- Softens the shock in a car window lifter's drive when the glass hits its stop.
- It lies in a ring-shaped room in a plastic wheel, 24 mm inside and 45 mm outside diameter. Datum: the room's floor, z = 0.
- The wheel drives through three ribs, 120° apart, 2 mm thick and 6.5 mm high, right across the room.
- A steel plate above, underside at z = 9.1, is driven through three lugs midway between the ribs. They are 2 mm thick and 7.5 mm wide, centred at 17 mm radius, and reach down to z = 2.6. Each is bent from the plate with a 2 mm inside radius.
- Torque: 9 N m, both ways, 20,000 closings.
- Grease, -30 to 80 °C.
- 50,000 a year, dropped in by hand in one move.

Each rib must push a lug through rubber in both directions, which takes six blocks. Loose, they would be slow to fit, so I link them in one ring: over the ribs by 1.7 mm of rubber and under the lugs by 1.9 mm. The slots open from below and above in turn, so a plain two-part press mould forms them. Nitrile rubber stands the grease.

The load per lug is 9 / (3 x 0.017) = 176 N. The rubber meets about 7.5 x 4.3 mm of each lug's flat face, so it sees 5.5 MPa there. That is a hard squeeze, which a life test must prove.

Rubber gives way only if it can bulge. The ring therefore stays 0.8 mm clear of the room's inner and outer walls. It is 8.4 mm high, 0.7 mm short of the plate. The lugs' slots go 0.7 mm deeper than the lugs, and widen to 6 mm at the top to clear their bends.

CAD program (OpenSCAD, mm):

```openscad
// Damper. Six blocks, linked over the wheel's ribs and under the drive plate's dogs.

$fn = 96;

WHEEL_HUB = 24;
WHEEL_ROOM = 45;
WHEEL_RIB = 2;
DAMPER_H = 8.4;
DRIVE_T = 2;
DOGS = 3;
DOG_X = 17;
DOG_H = 6.5;

eps = 0.01;

// Radial slots, one per dog, from z = 0 up
module slots(start, width, height) {
    for (i = [0 : DOGS - 1])
        rotate(start + i * 360 / DOGS)
            translate([DOG_X - 6, -width / 2, 0])
                cube([12, width, height]);
}

module damper() {
    difference() {
        linear_extrude(DAMPER_H)
            difference() {
                circle(WHEEL_ROOM / 2 - 0.8);
                circle(WHEEL_HUB / 2 + 0.8);
            }

        translate([0, 0, -eps])
            slots(180 / DOGS, WHEEL_RIB, DOG_H + 0.2 + eps);

        translate([0, 0, DAMPER_H - DOG_H])
            slots(0, DRIVE_T, DOG_H + eps);

        // room for the dog's bend
        translate([0, 0, DAMPER_H - 1.5])
            slots(0, DRIVE_T + 4, 1.5 + eps);
    }
}

damper();
```
